The operator of a tube bender reads the bend angle from this part, which lies on the flat steel face of a wheel and turns with it. It must show 0 to 200 degrees, readable to one degree. With the wheel's axis as datum and zero along x, a fixed pointer covers radii from 315 to 345 mm, with its underside 2.2 mm above the wheel. A 40 x 80 mm post stands on the wheel at (278.5, -24), turned 13°, its 40 mm side nearest the radius. Steadying tips rub the wheel from 378 mm radius outwards. Oily hands and wiping must not remove the marks. Make 500 a year.

Marks that survive oil and wiping should lie below the surface. I use 1 mm aluminium sheet, engraved 0.3 mm deep and cut out by the same laser, then anodised black. The lines are filled with white afterwards. At 1 mm thick it leaves 1.2 mm under the pointer.

The band runs from 285 to 366 mm radius, clear of the steadying tips. Lines start at 306 mm, where one degree is 5.3 mm wide, so single degrees are easy to tell apart. Every fifth line is 28 mm long and the others 13 mm; the pointer reaches both.

Without figures, the operator would have to count lines to know the angle. So figures 7 mm high stand at every tenth degree from 0 to 200, engraved and filled like the lines. They lie between 297 and 304 mm radius, clear of the lines, the pointer and the notch for the post. They are made of straight bars as wide as the lines, and their feet point outwards, to the operator beside the wheel.

The sheet continues 2.5 degrees past each end of the scale, so the last lines are not on the edge. Near zero the post cuts into the band, and a notch leaves 1 mm round it without touching any line. Adhesive holds the sheet flat.

The model, in FreeCAD:

```python
"""Scale."""

import math

import FreeCAD as App
import Part
from FreeCAD import Vector

FOIL = 1
FLAT_POST = (40, 80)
FLAT_POST_AT = (266, -86)
SCALE_BAND, SCALE_ZERO, SCALE_SPAN, SCALE_MARGIN, SCALE_CORNER = (285, 366), -13, 200, 2.5, 6
TICK_R, TICK, LONG_TICK, TICK_W, TICK_DEPTH = 306, 13, 28, 0.6, 0.3
FIGURE_R, FIGURE_H, FIGURE_W, FIGURE_PITCH, FIGURE_STEP = 297, 7, 4, 5.5, 10
# the bars that make up each figure from 0 to 9, numbered as in figure()
FIGURE_BARS = ("023456", "46", "01245", "01246", "1346", "01236", "012356", "046", "0123456", "012346")

Z = Vector(0, 0, 1)


def arc(r, start, end):
    points = [
        Vector(r * math.cos(math.radians(a)), r * math.sin(math.radians(a)), 0)
        for a in (start, (start + end) / 2, end)
    ]
    return Part.Arc(*points).toShape(), points[0], points[2]


def figure(digit, left):
    # seen from outside the wheel: top, middle and foot, then upper left and right, lower left and right
    middle, right = (FIGURE_H - TICK_W) / 2, FIGURE_W - TICK_W
    bars = [(x, 0, TICK_W, FIGURE_W) for x in (0, middle, 2 * middle)]
    bars += [(x, y, middle + TICK_W, TICK_W) for x in (0, middle) for y in (0, right)]
    boxes = [
        Part.makeBox(
            length, across, 2 * TICK_DEPTH, Vector(FIGURE_R + x, left + y, FOIL - TICK_DEPTH)
        )
        for x, y, length, across in [bars[int(n)] for n in FIGURE_BARS[int(digit)]]
    ]
    return boxes[0].fuse(boxes[1:]).removeSplitter()


ends = (-SCALE_MARGIN, SCALE_SPAN + SCALE_MARGIN)
inner, inner_start, inner_end = arc(SCALE_BAND[0], *ends)
outer, outer_start, outer_end = arc(SCALE_BAND[1], *ends)
outline = Part.Wire([
    outer,
    Part.makeLine(outer_end, inner_end),
    inner,
    Part.makeLine(inner_start, outer_start),
])
band = Part.Face(outline).extrude(Vector(0, 0, FOIL))
corners = [e for e in band.Edges if e.CenterOfMass.Length > SCALE_BAND[1] - 1]
band = band.makeFillet(SCALE_CORNER, corners)

# room for the flat post
width, depth = FLAT_POST[0] + 2 * FOIL, FLAT_POST[1] + 2 * FOIL
post = Part.makeBox(
    width, depth, 3 * FOIL,
    Vector(FLAT_POST_AT[0] - width / 2, FLAT_POST_AT[1] - depth / 2, -FOIL),
)
post = post.makeFillet(FOIL, [e for e in post.Edges if e.BoundBox.ZLength > 2 * FOIL])
band = band.cut(post.rotated(Vector(0, 0, 0), Z, -SCALE_ZERO))

ticks = []
for length, long in ((TICK, False), (LONG_TICK, True)):
    tick = Part.makeBox(
        length, TICK_W, 2 * TICK_DEPTH, Vector(TICK_R, -TICK_W / 2, FOIL - TICK_DEPTH)
    )
    ticks += [
        tick.rotated(Vector(0, 0, 0), Z, a)
        for a in range(SCALE_SPAN + 1) if (a % 5 == 0) == long
    ]

figures = []
for a in range(0, SCALE_SPAN + 1, FIGURE_STEP):
    left = -(FIGURE_W + (len(str(a)) - 1) * FIGURE_PITCH) / 2
    for i, digit in enumerate(str(a)):
        figures.append(figure(digit, left + i * FIGURE_PITCH).rotated(Vector(0, 0, 0), Z, a))

result = band.cut(ticks + figures)
Part.show(result)
```
